At the torch of a welding robot, one body must hold the wire drive in line with the torch neck, lead shielding gas into that neck and stay free of welding current. From the point where the wire enters, along the wire: an M16 hose coupling screws in at 0; an M10 knob from above presses a spring down on the lever at 52, 6.5 off the wire toward the motor; a NEMA 17 motor (22 spigot, holes at 31) has its axis at 104, 15 below the wire, and its face 24 to one side; a lever pivots at 132, 20 above; and the neck's 19.05 shank, with M5 screws at ±15 across and ±16 up and a 4 mm key pin 16 below, enters 20 deep from 176. An 80 mm wide bracket lies 50 below the wire, and a lid on four M4 screws covers the side away from the motor. The wire is live; the coupling, the liner, the feed roller's hub, the idler's bearing and the neck are bought insulated. The rollers press with up to 250 N, the arc is near, and 20 are made a year.

Inlet, rollers and neck must share one line, so I cut them all into one block of 6061-T6, 176 x 94 x 46 mm. Twenty a year suit milling. The block is light for the end of an arm and spreads the arc's heat. Aluminium conducts, so the block stays free of welding current only while the insulation of coupling, liner, roller hub, idler bearing and neck is whole.

A pocket 34 mm deep, open to one side, takes rollers and lever. The 12 mm floor left behind it carries the motor and the pivot. The pocket's corners have a 10 mm radius for a stout cutter. Both ends stay 30 mm thick: one for the M16 thread, the other for the neck's seat, bored to 19.1 mm.

Behind that seat a 10 mm gas room is fed from the side through an M5 port. Only a 4 mm bore for the wire's liner leads on into the pocket.

Four M5 screws hold the housing to the bracket. One dowel hole locates it, and a slot takes the second dowel, so their spacing need not be exact.

The model, in CadQuery:

```python
"""Drive housing."""

import cadquery as cq

PITCH = {3: 0.5, 4: 0.7, 5: 0.8, 6: 1, 8: 1.25, 10: 1.5, 12: 1.75, 16: 2, 24: 3}  # ISO 261, coarse
CLEAR = {3: 3.4, 4: 4.5, 5: 5.5, 6: 6.6, 8: 9, 10: 11, 12: 13.5, 16: 17.5}  # ISO 273, medium
TAP_DRILL = {3: 2.5, 4: 3.3, 5: 4.2, 6: 5, 8: 6.8, 10: 8.5, 12: 10.2, 16: 14, 20: 18.5, 24: 21}
CORNER = 10  # inside corner of a milled pad
DOWEL_SLOT = (8, 6.02)  # length and width; of two 6 mm dowels one locates in a reamed hole, and the other clocks in this slot
DRIVE_LENGTH, DRIVE_Y, DRIVE_Z = 176, (-22, 24), (-50, 44)  # housing of the wire drive, about the wire
DRIVE_POCKET, DRIVE_FLOOR = (30, 146, -34, 37), 12
ROLLER_D = 30
ROLLER_X = 104
LEVER_PIVOT = (132, 20)
SPRING_X = 52
NECK_D = 19.05
NECK_SEAT = 20
NECK_BOLTS = (15, 16)
NECK_PIN = 4
NECK_PIN_Z = -16
LINER_D = 4
GAS_ROOM = (10, 7)


def grid(us, vs):
    return [(u, v) for u in us for v in vs]


def both(size):
    return (-size, size)


def holes(body, face, points, d, depth):
    """Holes from a face, at points in its own coordinates."""
    return body.copyWorkplane(face).pushPoints(points).hole(d, depth)


def tapped(body, face, points, m, depth):
    """Blind threads, drilled three pitches deeper."""
    body = holes(body, face, points, m, depth)
    return holes(body, face, points, TAP_DRILL[m], depth + 3 * PITCH[m])


# Faces to machine, with their local coordinates
FRONT = cq.Workplane("XZ", origin=(0, DRIVE_Y[0], 0))  # (x, z)
FLOOR = cq.Workplane("XZ", origin=(0, DRIVE_FLOOR, 0))  # (x, z)
BACK = cq.Workplane("ZX", origin=(0, DRIVE_Y[1], 0))  # (z, x)
BOTTOM = cq.Workplane("YX", origin=(0, 0, DRIVE_Z[0]))  # (y, x)
TOP = cq.Workplane("XY", origin=(0, 0, DRIVE_Z[1]))  # (x, y)
INLET = cq.Workplane("ZY")  # (z, y)
NECK = cq.Workplane("YZ", origin=(DRIVE_LENGTH, 0, 0))  # (y, z)

DRIVE_BOLTS = grid(both(16), (70, 150))
DRIVE_DOWELS = [(1, 45), (1, 130)]
ROLLER = (-ROLLER_D / 2, ROLLER_X)
FEED_MOTOR = (42, 62, 31, 22, 8)  # NEMA 17: square, length, hole spacing, spigot, shaft
FEED_MOTOR_BOLTS = grid(
    [ROLLER[0] + v for v in both(FEED_MOTOR[2] / 2)],
    [ROLLER[1] + v for v in both(FEED_MOTOR[2] / 2)],
)
LID_SCREWS = grid((14, DRIVE_LENGTH - 14), (-26, 32))
SPRING_SEAT = (SPRING_X, 6.5)
NECK_SCREWS = grid(both(NECK_BOLTS[0]), both(NECK_BOLTS[1]))
GAS_PORT = (0, DRIVE_LENGTH - NECK_SEAT - GAS_ROOM[1] / 2)

housing = (
    cq.Workplane("XY")
    .box(DRIVE_LENGTH, DRIVE_Y[1] - DRIVE_Y[0], DRIVE_Z[1] - DRIVE_Z[0], centered=False)
    .translate((0, DRIVE_Y[0], DRIVE_Z[0]))
    .edges("|Y")
    .fillet(10)
)

pocket = (
    cq.Workplane("XY")
    .box(
        DRIVE_POCKET[1] - DRIVE_POCKET[0],
        DRIVE_FLOOR - DRIVE_Y[0],
        DRIVE_POCKET[3] - DRIVE_POCKET[2],
        centered=False,
    )
    .translate((DRIVE_POCKET[0], DRIVE_Y[0], DRIVE_POCKET[2]))
    .edges("|Y")
    .fillet(CORNER)
)
housing = housing.cut(pocket)

# Lid and lever pivot
housing = tapped(housing, FRONT, LID_SCREWS, 4, 10)
housing = tapped(housing, FLOOR, [LEVER_PIVOT], 5, DRIVE_Y[1] - DRIVE_FLOOR)

# Feed motor
housing = (
    housing.copyWorkplane(BACK)
    .pushPoints([ROLLER])
    .cskHole(FEED_MOTOR[3], FEED_MOTOR[3] + 2 * 0.4, 90, DRIVE_Y[1] - DRIVE_FLOOR)
)
housing = holes(housing, BACK, FEED_MOTOR_BOLTS, CLEAR[3], DRIVE_Y[1] - DRIVE_FLOOR)

# Wire inlet
housing = tapped(housing, INLET, [(0, 0)], 16, DRIVE_POCKET[0])

# Neck seat, gas room and liner
housing = (
    housing.copyWorkplane(NECK)
    .pushPoints([(0, 0)])
    .cskHole(NECK_D + 0.05, NECK_D + 0.05 + 2 * 0.4, 90, NECK_SEAT)
)
housing = holes(housing, NECK, [(0, 0)], GAS_ROOM[0], NECK_SEAT + GAS_ROOM[1])
housing = holes(housing, NECK, [(0, 0)], LINER_D, DRIVE_LENGTH - DRIVE_POCKET[1])

# Gas port
housing = holes(housing, BACK, [GAS_PORT], 5, 6)
housing = holes(housing, BACK, [GAS_PORT], TAP_DRILL[5], DRIVE_Y[1])

# Mounting bolts and dowels
housing = tapped(housing, BOTTOM, DRIVE_BOLTS, 5, 11)
housing = holes(housing, BOTTOM, DRIVE_DOWELS[:1], 6, 10)
housing = (
    housing.copyWorkplane(BOTTOM)
    .pushPoints(DRIVE_DOWELS[1:])
    .slot2D(*DOWEL_SLOT, 90)
    .cutBlind(-10)
)

# Neck screws and pin
housing = tapped(housing, NECK, NECK_SCREWS, 5, 10)
housing = holes(housing, NECK, [(0, NECK_PIN_Z)], NECK_PIN, 8)

# Spring screw
housing = tapped(housing, TOP, [SPRING_SEAT], 10, DRIVE_Z[1] - DRIVE_POCKET[3])

result = housing
```
